We need the front frame for a controller on a power unit, 4,000 a year. It covers the panel's window and carries the circuit board. Origin: window centre on the panel's face, x lengthwise, z outward.

- Panel: window 174 × 40, M3 threads at x = ±93.5, y = 0. Keep within 210 × 52.
- Board: 172 × 38, front at z = -14, 3.2 holes at x = -82, -1 and 82, y = ±14.5.
- Display: glass 38 × 30 at x = -54, up to z = 2. Its 47 × 35 frame reaches z = -0.5.
- Buttons: 6.5 across at x = -15, y = -12, 0 and 12, with 8.9 collars up to z = -0.5.
- Network jacks: 16.5 × 15.5 at x = 17 and 41, y = ±9, and a USB socket 5.8 × 13.2 at x = 68. All reach z = 2.5.

A patch lead may be pulled outward with 50 N. The material must not feed a flame.

A pulled patch lead presses the board against this frame, which then bends between two screws 187 apart. Stiffness decides the shape.

It is moulded in PC-ABS V0: a 200 × 46 plate, 2.5 thick, level with the jacks. Two ribs, 170 long, 1.4 thick and 12 deep, run behind it at y = ±18.6, inside the window. Beside the jacks only 13.8 of the plate's width remains, and there the ribs give nearly all the stiffness. If that section ran the whole span, 50 N in the middle would bow it about 2 mm at 17 MPa. That is an upper estimate, to be tested.

Six bosses reach back 14 to the board. Each has a 2.4 blind hole for a tapping screw and a 4 mm web to the nearer rib.

Openings leave 0.3 a side round the display and sockets and 0.35 round the buttons. The two panel screws are countersunk.

CAD program (CadQuery, mm):

```python
"""Bezel."""

import math

import cadquery as cq

DRAFT = 0.5
CLEAR_M3 = 3.5
BEZEL = (200, 46)
BEZEL_T = 2.5
BEZEL_SCREWS = (-93.5, 93.5)
CONTROL_Z = -14
BOSSES = [(x, y) for x in (-82, -1, 82) for y in (-14.5, 14.5)]
RIB, RIB_Y, RIB_TIE = (170, 1.4, 12), 18.6, 4  # two ribs in the panel's window bear a pull on the ports: length, width, depth
DISPLAY_X = -54
GLASS = (38, 30)
BUTTONS, BUTTON_D = [(-15, y) for y in (-12, 0, 12)], 6.5
JACKS, JACK = [(x, y) for x in (17, 41) for y in (9, -9)], (16.5, 15.5)
USB_AT, USB = (68, 0), (5.8, 13.2)

panel = cq.Sketch().rect(*BEZEL).vertices().fillet(3)
result = (
    cq.Workplane("XY")
    .placeSketch(panel)
    .extrude(BEZEL_T, taper=1)
    .faces(">Z")
    .edges()
    .fillet(1)
)

bosses = cq.Workplane("XY").pushPoints(BOSSES).circle(3).extrude(CONTROL_Z, taper=DRAFT)
result = (
    result.union(bosses)
    .edges(cq.selectors.BoxSelector((-90, -20, -0.1), (90, 20, 0.1)))
    .fillet(0.6)
)

ribs = (
    cq.Workplane("XY")
    .pushPoints([(0, -RIB_Y), (0, RIB_Y)])
    .rect(*RIB[:2])
    .extrude(-RIB[2], taper=DRAFT)
)
ties = (
    cq.Workplane("XY")
    .pushPoints([(x, (y + math.copysign(RIB_Y, y)) / 2) for x, y in BOSSES])
    .rect(RIB_TIE, RIB_Y - BOSSES[-1][1])
    .extrude(-RIB[2], taper=DRAFT)
)
result = result.union(ribs.union(ties))

pilots = (
    cq.Workplane("XY", origin=(0, 0, CONTROL_Z))
    .pushPoints(BOSSES)
    .circle(1.2)
    .extrude(-CONTROL_Z, taper=DRAFT)
)
result = result.cut(pilots)

for points, (length, width) in (([(DISPLAY_X, 0)], GLASS), (JACKS, JACK), ([USB_AT], USB)):
    window = cq.Sketch().rect(length + 0.6, width + 0.6).vertices().fillet(0.5)
    result = result.cut(
        cq.Workplane("XY").pushPoints(points).placeSketch(window).extrude(BEZEL_T, taper=-1)
    )
result = result.cut(
    cq.Workplane("XY").pushPoints(BUTTONS).circle(BUTTON_D / 2 + 0.35).extrude(BEZEL_T, taper=-1)
)

result = (
    result.copyWorkplane(cq.Workplane("XY", origin=(0, 0, BEZEL_T)))
    .pushPoints([(x, 0) for x in BEZEL_SCREWS])
    .cskHole(CLEAR_M3, 2 * 3.36, 90)
)
```
